A robot's turret turns a full ±180° on its base and needs an end stop at both ends. A tipping lever on the base is to pass the turret's blow to one of two crash dampers. 300 a year.

Datum: the lever's pivot axis, horizontal and pointing to the waist's axis.

- Pivot: a 24 mm shoulder screw with 26.5 mm of free shank.
- Dampers: one on each side, 60 mm across, axis 188 mm above the pivot, faces 99 mm from it.
- Turret dog: 50 mm wide, passing 255 to 280 mm above the pivot. Its middle must get 13 mm past the pivot before a damper takes load.
- In a crash the dog pushes with 90 kN, the damper with 120 kN and the pivot with 38 kN. The dog must not ride up.

Both ends of travel load the lever alike, so its outline is symmetrical. It is laser-cut from 25 mm S355, which leaves 1.5 mm of end play on the shank, and the pivot hole is reamed.

A belly of 40 mm radius, 215 mm above the pivot, meets either damper after 16° of tilt. Above it the flanks are undercut by about 17° below two horns. When the lever meets a damper they stand almost upright, so the dog pushes level and does not start to climb. As the damper folds they lean back by up to about 16°, and the turret's own bearing has to hold the dog down.

The dog acts about 80 mm above the damper. The belly is 80 mm wide there: 90,000 × 80 / 26,700 = 270 MPa, below the 345 MPa at which this plate yields. The surface is blackened.

CAD program (FreeCAD, mm):

```python
"""Stop lever."""

import math
import FreeCAD as App
import Part
from FreeCAD import Vector


def polar(radius, angle, about=(0, 0)):
    return Vector(about[0] + radius * math.cos(math.radians(angle)), about[1] + radius * math.sin(math.radians(angle)), 0)


def belt(circles):
    """The outline round circles (x, y, r), anticlockwise; a negative r is a hollow."""
    following = circles[1:] + circles[:1]
    sides = []
    for (x0, y0, r0), (x1, y1, r1) in zip(circles, following):
        side = math.atan2(y1 - y0, x1 - x0) - math.acos((r0 - r1) / math.hypot(x1 - x0, y1 - y0))
        sides.append(math.degrees(side))
    edges = []
    for i, ((x0, y0, r0), (x1, y1, r1)) in enumerate(zip(circles, following)):
        before, side = sides[i - 1], sides[i]
        sweep = (side - before) % 360
        if r0 < 0:
            sweep -= 360  # a hollow is followed clockwise
        start = polar(r0, before, (x0, y0))
        middle = polar(r0, before + sweep / 2, (x0, y0))
        end = polar(r0, side, (x0, y0))
        edges.append(Part.Arc(start, middle, end).toShape())
        edges.append(Part.LineSegment(end, polar(r1, side, (x1, y1))).toShape())
    return Part.Face(Part.Wire(edges))


STOP_BELLY = (0, 215, 40)
STOP_HORN = (33, 296, 12)
STOP_PLATE_T = 25
STOP_PIVOT_D = 24
STOP_BORE_LEAD = 0.5
STOP_FLANK = [STOP_BELLY, (57, 249, -25), STOP_HORN]  # undercut, so that the dog pushes level when the lever meets a damper
STOP_LEVER = [(0, 0, 32), *STOP_FLANK, *[(-x, y, r) for x, y, r in STOP_FLANK[::-1]]]

# it leans on the damper that it was last tipped to
lever = belt(STOP_LEVER).extrude(Vector(0, 0, STOP_PLATE_T))
bore = Part.makeCylinder(STOP_PIVOT_D / 2, STOP_PLATE_T)
lead = Part.makeCone(
    STOP_PIVOT_D / 2,
    STOP_PIVOT_D / 2 + STOP_BORE_LEAD,
    STOP_BORE_LEAD,
    Vector(0, 0, STOP_PLATE_T - STOP_BORE_LEAD),
)
lever = lever.cut(bore).cut(lead)

result = lever
Part.show(result)
```
